Behind the pelvis of a powered exoskeleton, one housing carries the battery and keeps the main circuit board dry. It hangs under two brackets with four M4 threads, 58 mm either side of the midline, in two rows 28 mm apart. The battery, 50.6 mm deep, 248 wide, 86 high and about 1.7 kg, enters from below and may hang out. Its plug stands 7 mm above the middle of its top. It has catches in its rear face, 30 mm either side of the midline and 36 below its top, and two M4 threads in its top, 118.5 mm either side, for thumb screws. The board is 168 × 44 mm, with M3 holes at 158 × 34 and plugs up to 14 mm high, and is reached from the front. A 7 mm cable leaves for each leg, and thin leads for the stop button and for two brake resistors, which share an XT30 plug. A rocker switch, 19 × 12.7 mm behind its face, snaps into the floor, and the board's sounder must be heard. Jolts reach 3 g; 100 are made a year.

Battery and board need opposite things, one an open mouth and the other a closed room. A 2.6 mm partition divides the box into a bay open below, 51.4 mm deep and 250 wide, and a room 28 mm deep behind the front opening. The board stands there on four 5 mm bosses with inserts, which leaves 7 mm in front of its tallest plugs.

Such a shape, with bosses on inner walls and spring tongues, suits nylon powder printing at this volume. Most walls are 3 mm. Two tongues, 20 mm wide and 34 long, hang from the rear wall and snap into the battery with barbs of 1.2 mm. Bending them strains the nylon by 1.5 × 3 × 1.2 / 28² = 0.7%, which it can repeat. They hold the battery while its thumb screws are out; the screws then bear the 50 N of a jolt.

The bracket screws are countersunk from inside, so the battery passes under them. A hood on the roof covers the battery's socket, and 12 mm holes let the cable plugs through before split bushes close them. The stop button's lead has an 8 mm hole with a split grommet. The resistors' plug is some 10 × 5 mm, or 11.2 across its corners, and would not pass such a hole: it would have to be soldered on once the leads are inside. Their hole is therefore 12 mm too, with a split grommet of that size. The sounder is heard through a 5 mm hole in the floor, and a water-repellent acoustic membrane stuck under it keeps splashes out.

The model, in CadQuery:

```python
"""Rear box. X runs forward, Y to the left from the midline, Z up. The brackets' undersides lie at Z = -77, the front opening at X = 24."""

import math
import cadquery as cq

ENTRY_D = 12  # hole for a strain-relief bush, through which the plugs pass
BRACKET_Y = (54, 62)
POD_WALL = 2.5
BOX_X, BOX_Z, BOX_W, BOX_WALL, BOX_REAR_Z = (-61, 24), (-134, -77), 256, 3, -98
WING = [(-34, -117), (-9, -139, 20), (72, -141, 4), (36, -77, 12), (-34, -77)]
CHEEK, CHEEK_T, CHEEK_EDGE = [(-70, -90, 10), (-46, -118, 45), (-6, -133, 45), (27, -132, 9), (28, -100, 9), (-10, -93, 45), (-42, -63, 10)], 9, 4
CASE_X = (-57.6, -7)
BAY_LEAD, TONGUE_Y, TONGUE_W, TONGUE_Z, BARB = 1.5, 30, 20, (-122, -88), 1.2
PARTITION_X = (-6.6, -4)
MAIN_BOARD_X = 1
MAIN_HOLES = [(x, y) for x in (-79, 79) for y in (-17, 17)]
BOX_SCREWS, LID_SCREWS = (-50, -22), [(y, z) for y in (-119, 119) for z in (-85, -126)]
LID_EARS, LID_RIM, VENT_AT, VENT_D = [(y, z) for y in (-40, 40) for z in (BOX_Z[0] - 4, BOX_Z[1] + 4)], 3.5, (12, -62), 5
LATCH_SCREWS = [(-39, -118.5), (-39, 118.5)]
BOX_ENTRY, BOX_GROMMETS, GROMMET_D, SWITCH_AT = (7, 107), {"stop": (17.5, -26), "resistor": (14, 66)}, 8, (10, 103)
CLEARANCE = {2: 2.4, 2.5: 2.9, 3: 3.4, 4: 4.5, 5: 5.5, 6: 6.6}


def both_sides(x, y):
    return [(x, -y), (x, y)]


def outline(corners, plane="XY", offset=0):
    """The closed profile with corners (x, y) or (x, y, radius)."""
    profile = cq.Workplane(plane).workplane(offset=offset)
    for i, corner in enumerate(corners):
        at, radius = cq.Vector(*corner[:2]), sum(corner[2:])
        start = at
        if radius:
            a = (cq.Vector(*corners[i - 1][:2]) - at).normalized()
            b = (cq.Vector(*corners[(i + 1) % len(corners)][:2]) - at).normalized()
            reach = radius * (1 + a.dot(b)) / abs(a.cross(b).z)
            start, end = at + a * reach, at + b * reach
            middle = at + (a + b).normalized() * (math.hypot(reach, radius) - radius)
        profile = profile.lineTo(start.x, start.y) if i else profile.moveTo(start.x, start.y)
        if radius:
            profile = profile.threePointArc((middle.x, middle.y), (end.x, end.y))
    return profile.close()


def rounds(d, z0, z1, at, plane="XY"):
    return cq.Workplane(plane).workplane(offset=z0).pushPoints(at).circle(d / 2).extrude(z1 - z0)


def slab(x, y, z):
    """A block between pairs of limits. One number is a centred width."""
    (x0, x1), (y0, y1), (z0, z1) = [size if isinstance(size, tuple) else (-size / 2, size / 2) for size in (x, y, z)]
    return cq.Workplane("XY", origin=(x0, y0, z0)).box(x1 - x0, y1 - y0, z1 - z0, centered=False)


BOX_SCREW_Y = sum(BRACKET_Y) / 2
CASE_MID, BOX_MID, ROOF_Z = sum(CASE_X) / 2, sum(BOX_Z) / 2, BOX_Z[1] - BOX_WALL
MAIN_SCREWS = [(y, BOX_MID + z) for y, z in MAIN_HOLES]
BOX_ENTRIES, BARB_Z = both_sides(*BOX_ENTRY), TONGUE_Z[0] + 6

(rear, front), (bottom, top), inner, wall = BOX_X, BOX_Z, BOX_W / 2 - BOX_WALL, BOX_X[0] + BOX_WALL

# behind the partition it rises with the cheek, and leaves the battery bare
box = outline(
    [(rear, BOX_REAR_Z), (CASE_MID - 15, BOX_REAR_Z), (PARTITION_X[0], bottom + 10), (PARTITION_X[0], bottom), (front, bottom), (front, top), (rear, top, 5)],
    "XZ",
    -BOX_W / 2,
).extrude(BOX_W)

wing = outline(WING, "XZ", inner).extrude(BOX_WALL + 0.5)
cheek = outline(CHEEK, "XZ", BOX_W / 2).extrude(CHEEK_T).faces("<Y").edges().fillet(CHEEK_EDGE)
for part in (wing, cheek):
    box = box.union(part).union(part.mirror("XZ"))

box = (
    box.union(slab((CASE_MID - 9, front), 28, (top, top + 15)).edges("|Z").fillet(4))  # hood over the battery socket
    .cut(slab((wall, PARTITION_X[0]), 2 * inner, (bottom, ROOF_Z)))
    .cut(slab((PARTITION_X[1], front - BOX_WALL), 2 * inner, (bottom + BOX_WALL, ROOF_Z)))
    .cut(slab((PARTITION_X[1], front), 2 * (inner - LID_RIM), (bottom + BOX_WALL, ROOF_Z)))
)

# hollows of the cheeks, either side of the partition
hollow = (
    outline(CHEEK, "XZ", inner)
    .offset2D(-CHEEK_EDGE)
    .extrude(BOX_WALL + CHEEK_T - POD_WALL)
    .intersect(slab((wall, front - BOX_WALL), BOX_W + 2 * CHEEK_T, (bottom + BOX_WALL, ROOF_Z)))
    .cut(slab(PARTITION_X, BOX_W + 2 * CHEEK_T, BOX_Z))
)
box = box.cut(hollow).cut(hollow.mirror("XZ"))

box = (
    box.cut(slab((CASE_MID - 6.1, front - BOX_WALL), 20.2, (top, top + 12.5)))
    .cut(slab((CASE_MID - 6.1, CASE_MID + 6.1), 20.2, (ROOF_Z, top)))
    .cut(slab((PARTITION_X[1], front - BOX_WALL), 20.2, (ROOF_Z, top)))
    .union(rounds(8, PARTITION_X[1], MAIN_BOARD_X, MAIN_SCREWS, "YZ"))
    .cut(rounds(4, MAIN_BOARD_X, MAIN_BOARD_X - 5.5, MAIN_SCREWS, "YZ"))
    .union(cq.Workplane("YZ").workplane(offset=front - 10).pushPoints(LID_SCREWS).rect(12, 10).extrude(10))
    .union(rounds(9, front - 10, front, LID_EARS, "YZ"))
    .cut(rounds(4, front, front - 7, LID_SCREWS + LID_EARS, "YZ"))
    .cut(rounds(VENT_D, bottom, bottom + BOX_WALL, [VENT_AT]))  # lets the sounder be heard, and the box breathe
)

# screws into the brackets, countersunk from inside
roof = cq.Workplane(cq.Plane((0, 0, ROOF_Z), (1, 0, 0), (0, 0, -1)))
box = (
    box.copyWorkplane(roof)
    .pushPoints([(x, y) for x in BOX_SCREWS for y in (-BOX_SCREW_Y, BOX_SCREW_Y)])
    .cskHole(CLEARANCE[4], 2.24 * 4, 90)
)

box = (
    box.cut(rounds(CLEARANCE[5], ROOF_Z, top, LATCH_SCREWS))
    .cut(rounds(ENTRY_D, ROOF_Z, top, [*BOX_ENTRIES, BOX_GROMMETS["resistor"]]))  # the resistors' XT30 plug needs as wide a hole as the legs' cables
    .cut(rounds(GROMMET_D, ROOF_Z, top, [BOX_GROMMETS["stop"]]))
)

for x, z, way in ((wall, BOX_REAR_Z, -1), (PARTITION_X[0], bottom, 1)):  # lead-ins of the battery's bay
    box = box.cut(outline([(x, z), (x + way * BAY_LEAD, z), (x, z + BAY_LEAD)], "XZ", -inner).extrude(2 * inner))

# two tongues click into the battery, and hold it while its screws are out
# the barb has a ramp of 30 degrees for the way in, and one of 60 for the way out
tip, root = TONGUE_Z
tongue = outline(
    [
        (rear, tip),
        (wall - BAY_LEAD, tip),
        (wall, tip + BAY_LEAD),
        (wall, BARB_Z - BARB * math.sqrt(3)),
        (wall + BARB, BARB_Z),
        (wall + BARB, BARB_Z + 1),
        (wall, BARB_Z + 1 + BARB / math.sqrt(3)),
        (wall, root),
        (rear, root),
    ],
    "XZ",
    -TONGUE_W / 2,
).extrude(TONGUE_W)
for y in (-TONGUE_Y, TONGUE_Y):
    box = box.cut(slab((rear, wall), (y - TONGUE_W / 2 - 1, y + TONGUE_W / 2 + 1), TONGUE_Z))
    box = box.union(tongue.translate((0, y, 0)))

box = box.cut(slab((SWITCH_AT[0] - 6.45, SWITCH_AT[0] + 6.45), (SWITCH_AT[1] - 9.6, SWITCH_AT[1] + 9.6), (bottom, bottom + BOX_WALL)))

result = box
```
